This housing is cylinder and frame of a two-finger air gripper, holds 1.0 MPa among chips, and is needed 1,500 times a year. From the middle of its base, z up, a 25 mm piston rises 12.4 mm until its cushion stops at z=35.84; its 11.93 mm rack reaches z=65.4 between 16.6 mm pinions along y at x=±12, z=51, whose 16.95 mm covers have flanges seated at y=±12 and 18 mm retaining rings from y=±13; a 25.35 mm cap with a 25.9 mm flange sits above a 26 mm retaining ring at z=3. Arms swing outside y=±15.5, reaching 10.6 mm below the shafts, finger plates pass 19 mm from them, and customers need a 26 H9 base recess, M6 threads at (±15, ±15) on one base diagonal, x=±17, z=27 in both y faces and y=±12, z=20 in one x face, M5 ports opposite, 5.2 mm switch slots and 60 mm/s piston speed.

Everything here is bores and threads in true relation, so the body is machined from sawn 6061 bar and hard anodised for the running seal.

The base is 45 x 40 mm. Above z = 40 the head narrows to 30, which leaves the arms 0.5 mm at the sides and 0.4 below. Bevels bring the head's top corners to 18.7 mm from the shafts; square corners, at 20.8, would be struck by the finger plates.

The cross bores are 17 mm right through, so the pinions pass. Outside their ring grooves 1.0 mm of wall is left. The cylinder narrows from 26 to 25.5 to 25 mm by two 30 degree cones, which lead the seals in past the ring groove and the lower air hole.

Each M5 port ends in a 0.5 mm orifice. Choked air through it moves the piston at about 60 mm/s.

CAD program (FreeCAD, mm):

```python
"""Body."""

import math

import FreeCAD as App
import Part
from FreeCAD import Vector

PITCH = {3: 0.5, 4: 0.7, 5: 0.8, 6: 1.0}  # ISO metric coarse
SINK = {3: 3.6, 4: 4.6, 5: 5.8, 6: 7.0}  # countersink at a thread's mouth
LEAD = 0.3
BODY_X, BODY_Y, BODY_Z, BODY_R = 45, 40, 69, 1.5
SHOULDER_Z, HEAD_Y = 40, 30
BEVEL_X, BEVEL_Z = 7, 2.5
SHAFT_X, SHAFT_Z = 12, 51
SLOT_X, SLOT_MOUTH, SLOT_W, SLOT_H, SLOT_DEPTH = 4.5, 5.2, 6.6, 3.8, 5.5  # T-slot for auto switches
SLOT_EDGE = 0.3  # the rounded lips of the slots are chamfered
MOUNT_M = 6
FACE_HOLE_X, FACE_HOLE_Z = 17, 27
FACE_THREAD = 10  # ends short of the closing port, with 1.5 of wall between them
SIDE_HOLE_Y, SIDE_HOLE_Z, SIDE_THREAD, SIDE_DRILLED = 12, 20, 10, 11.5  # 2 of wall to the cylinder
BASE_HOLE, BASE_THREAD, BASE_DRILLED = 15, 12, 15
PORT_M, PORT_THREAD, PORT_DEPTH = 5, 5, 6.5  # M5 x 0.8 air ports
PORT_Y, OPEN_PORT_Z, SHUT_PORT_Z = 8, 10, 33.5
FEED_D, FEED_DEPTH, FEED_POINT = 1.5, 10.5, 118  # drilled passage from the floor of a port to its orifice
ORIFICE_D, ORIFICE_DEPTH, ORIFICE_SHIFT = 0.5, 13.5, 1.2  # fixed throttle that keeps the jaws within what the bumper takes
PORTS = [(-PORT_Y, OPEN_PORT_Z, 0), (PORT_Y, SHUT_PORT_Z, ORIFICE_SHIFT)]  # y, z, orifice toward the fingers
BORE_D = 25
RECESS_D, RECESS_DEPTH = 26, 3  # locating recess 26 H9
RECESS_BORED = RECESS_D + 0.05  # the anodising closes it to the middle of H9
BASE_GROOVE_D = 27.2
BASE_GROOVE_W = 1.3
SEAT_Z, SEAT_ANGLE = 5, 30  # the first of the bore's two cones seats the cap and leads its seal in
CAP_BORE, CAP_BORE_TOP = 25.5, 11.5  # the second lies above the opening orifice and leads the piston seal in
SEAT_SLOPE = math.tan(math.radians(SEAT_ANGLE))
SEAT_H, BORE_LEAD_H = (RECESS_BORED - CAP_BORE) / 2 / SEAT_SLOPE, (CAP_BORE - BORE_D) / 2 / SEAT_SLOPE
GUIDE_D, GUIDE_TOP, GUIDE_DRILL, GUIDE_DRILL_TOP = 12, 66.6, 11.7, 67.1  # rack guide
CROSS_D, MOUTH_D, MOUTH_DEPTH = 17, 18, 3  # cross bores for the pinions
SEAL_LEAD = 0.25  # cone that leads the cover seal into its bore
RING_GROOVE_D = 19
RING_GROOVE_W = 1.1
MODULE = 0.8
TEETH = 19
PITCH_R = MODULE * TEETH / 2
LEAN, OPEN = 3.4, 90
SWING = LEAN + OPEN
STROKE = math.radians(SWING) * PITCH_R
BEARING_W = 4
BEARING_Y = 9
RING_Y = BEARING_Y + BEARING_W
PISTON_Z = 11
PISTON_L = 11
BUMPER_T = 1.5
BUMPER_GIVE = 0.05  # at the rated pressure, with the fingers square to the body
BORE_TOP = round(PISTON_Z + PISTON_L + BUMPER_T - BUMPER_GIVE + STROKE, 2)


def turned(points, place=Vector(0, 0, 0), axis=Vector(0, 0, 1)):
    """A round piece from its outline (radius, distance along the axis), starting at place."""
    outline = [Vector(r, 0, z) for r, z in points]
    section = Part.Face(Part.makePolygon(outline + outline[:1]))
    piece = section.revolve(Vector(0, 0, 0), Vector(0, 0, 1), 360)
    piece.Placement = App.Placement(place, App.Rotation(Vector(0, 0, 1), axis))
    return piece


def tapped(size, thread, drilled, place, axis):
    """A countersunk tapped hole, going from place along axis."""
    r, sink, core = size / 2, SINK[size] / 2, (size - PITCH[size]) / 2
    return turned([(0, 0), (sink, 0), (r, sink - r), (r, thread), (core, thread), (core, drilled), (0, drilled)],
                  place, axis)


def slot(x, y, width, height):
    """A switch slot with a round upper end, from its floor at y outward."""
    r = width / 2
    low_left, low_right = Vector(x - r, y, 0), Vector(x + r, y, 0)
    left, right = Vector(x - r, y, SHOULDER_Z), Vector(x + r, y, SHOULDER_Z)
    sides = Part.makePolygon([left, low_left, low_right, right])
    end = Part.Arc(right, Vector(x, y, SHOULDER_Z + r), left).toShape()
    return Part.Face(Part.Wire(sides.Edges + [end])).extrude(Vector(0, math.copysign(height, y), 0))


def head_outline():
    """The head's top with its two bevels, (x, z) from -x to +x."""
    x = BODY_X / 2
    return [(-x, BODY_Z - BEVEL_Z), (-x + BEVEL_X, BODY_Z), (x - BEVEL_X, BODY_Z), (x, BODY_Z - BEVEL_Z)]


shoulder = Part.makeBox(BODY_X, BODY_Y, SHOULDER_Z, Vector(-BODY_X / 2, -BODY_Y / 2, 0))
shoulder = shoulder.makeFillet(BODY_R, [e for e in shoulder.Edges if e.BoundBox.ZLength > SHOULDER_Z / 2])
outline = [(-BODY_X / 2, SHOULDER_Z)] + head_outline() + [(BODY_X / 2, SHOULDER_Z), (-BODY_X / 2, SHOULDER_Z)]
head = Part.Face(Part.makePolygon([Vector(x, -HEAD_Y / 2, z) for x, z in outline])).extrude(Vector(0, HEAD_Y, 0))
body = shoulder.fuse(head).removeSplitter()

# Locating recess, cap seat, cylinder and rack guide
body = body.cut(turned([
    (0, 0), (RECESS_BORED / 2 + LEAD, 0), (RECESS_BORED / 2, LEAD), (RECESS_BORED / 2, SEAT_Z),
    (CAP_BORE / 2, SEAT_Z + SEAT_H), (CAP_BORE / 2, CAP_BORE_TOP), (BORE_D / 2, CAP_BORE_TOP + BORE_LEAD_H),
    (BORE_D / 2, BORE_TOP), (GUIDE_D / 2 + LEAD, BORE_TOP), (GUIDE_D / 2, BORE_TOP + LEAD), (GUIDE_D / 2, GUIDE_TOP),
    (GUIDE_DRILL / 2, GUIDE_TOP), (GUIDE_DRILL / 2, GUIDE_DRILL_TOP), (0, GUIDE_DRILL_TOP)]))
body = body.cut(Part.makeCylinder(BASE_GROOVE_D / 2, BASE_GROOVE_W, Vector(0, 0, RECESS_DEPTH)))

for s in (-1, 1):
    inward = Vector(0, -s, 0)
    # Cross bores with their counterbores and ring grooves
    groove_end = HEAD_Y / 2 - RING_Y
    groove_start = groove_end - RING_GROOVE_W
    for x in (-SHAFT_X, SHAFT_X):
        body = body.cut(turned([
            (0, 0), (MOUTH_D / 2 + LEAD, 0), (MOUTH_D / 2, LEAD),
            (MOUTH_D / 2, groove_start), (RING_GROOVE_D / 2, groove_start),
            (RING_GROOVE_D / 2, groove_end), (MOUTH_D / 2, groove_end),
            (MOUTH_D / 2, MOUTH_DEPTH), (CROSS_D / 2 + SEAL_LEAD, MOUTH_DEPTH),
            (CROSS_D / 2, MOUTH_DEPTH + SEAL_LEAD / SEAT_SLOPE), (CROSS_D / 2, HEAD_Y / 2), (0, HEAD_Y / 2)],
            Vector(x, s * HEAD_Y / 2, SHAFT_Z), inward))
    # Switch slots, whose round ends run just into the head
    for width, height in ((SLOT_MOUTH, SLOT_DEPTH), (SLOT_W, SLOT_H)):
        for x in (-SLOT_X, SLOT_X):
            body = body.cut(slot(x, s * (BODY_Y / 2 - SLOT_DEPTH), width, height))
    for x in (-FACE_HOLE_X, FACE_HOLE_X):
        body = body.cut(tapped(MOUNT_M, FACE_THREAD, BODY_Y / 2, Vector(x, s * BODY_Y / 2, FACE_HOLE_Z), inward))

# Chamfers on the lips of the slots
r = SLOT_MOUTH / 2 + SLOT_EDGE
for x in (-SLOT_X, SLOT_X):
    for y in (-BODY_Y / 2, BODY_Y / 2):
        diamond = Part.makePolygon([Vector(x + r, y, 0), Vector(x, y + r, 0), Vector(x - r, y, 0),
                                    Vector(x, y - r, 0), Vector(x + r, y, 0)])
        body = body.cut(Part.Face(diamond).extrude(Vector(0, 0, SHOULDER_Z)))

for y in (-SIDE_HOLE_Y, SIDE_HOLE_Y):
    body = body.cut(tapped(MOUNT_M, SIDE_THREAD, SIDE_DRILLED, Vector(-BODY_X / 2, y, SIDE_HOLE_Z), Vector(1, 0, 0)))
for s in (-1, 1):
    body = body.cut(tapped(MOUNT_M, BASE_THREAD, BASE_DRILLED, Vector(s * BASE_HOLE, s * BASE_HOLE, 0), Vector(0, 0, 1)))

# The lower port opens the fingers, the upper one shuts them
point_h = (FEED_D - ORIFICE_D) / 2 / math.tan(math.radians(FEED_POINT / 2))
for y, z, shift in PORTS:
    body = body.cut(tapped(PORT_M, PORT_THREAD, PORT_DEPTH, Vector(BODY_X / 2, y, z), Vector(-1, 0, 0)))
    body = body.cut(turned([
        (0, 0), (FEED_D / 2, 0), (FEED_D / 2, FEED_DEPTH), (ORIFICE_D / 2, FEED_DEPTH + point_h),
        (ORIFICE_D / 2, ORIFICE_DEPTH), (0, ORIFICE_DEPTH)],
        Vector(BODY_X / 2, y, z + shift), Vector(-1, 0, 0)))

result = body.removeSplitter()
Part.show(result)
```
